Inside a track idler's hub, two 6204 bearings (20 × 47 × 14 mm) sit on a fixed 20 mm axle. An inner land of the hub, 9 mm long with a 41 mm bore, keeps their outer rings apart. I need the matching part between the inner rings.

An M10 bolt at the axle's end clamps the stack with up to 20 kN: cap, bearing, your part, bearing, axle shoulder. The inner rings are 28.6 mm across at their outer edge, and the wheel turns round them at up to 200 rpm. If your part is shorter than the land, the clamp force goes through the balls.

It must slide onto the axle freely at assembly. The hub is greased and sealed, but may be open for a while during repairs. Quantity: 400 a year.

Length is what matters: the part must match the hub's 9 mm land, so that tightening the bolt locks the inner rings without loading the balls. A plain sleeve turned from bar does this, with both ends faced square and parallel, but only if its length is held too. The program gives the bare 9 mm; the drawing must ask for 9.01 to 9.04 mm after plating, and for 8.97 to 9.00 mm on the hub's land. Then the sleeve is never the shorter, and the 0.07 mm at most by which it is longer goes into the axial play of the two bearings.

The bore is 20.2 mm, so it slides on the 20 mm axle. The outside is 26 mm. That stays within the 28.6 mm inner rings, so the sleeve can't rub the bearings' seals, and it leaves 7.5 mm to the land.

Mild steel S235 is strong enough. The bore has a 0.3 mm chamfer at each end, so the faces start at 20.8 mm. The inner rings' own rounded corners reach further, up to 1.5 mm out from their 20 mm bore, so the faces bear from 23 to 26 mm, about 115 mm². At 20 kN that is 173 MPa, about three quarters of the yield stress. The chamfers help the sleeve onto the axle.

Zinc plating keeps rust out of the grease when the hub is open.

The part in CadQuery (millimetres):

```python
"""Idler spacer."""

import cadquery as cq

IDLER_GAP = 9
AXLE_STEP = 26

spacer = (
    cq.Workplane("XY")
    .circle(AXLE_STEP / 2)
    .circle(20.2 / 2)
    .extrude(IDLER_GAP)
    .edges(cq.selectors.RadiusNthSelector(0))
    .chamfer(0.3)
)

result = spacer
```
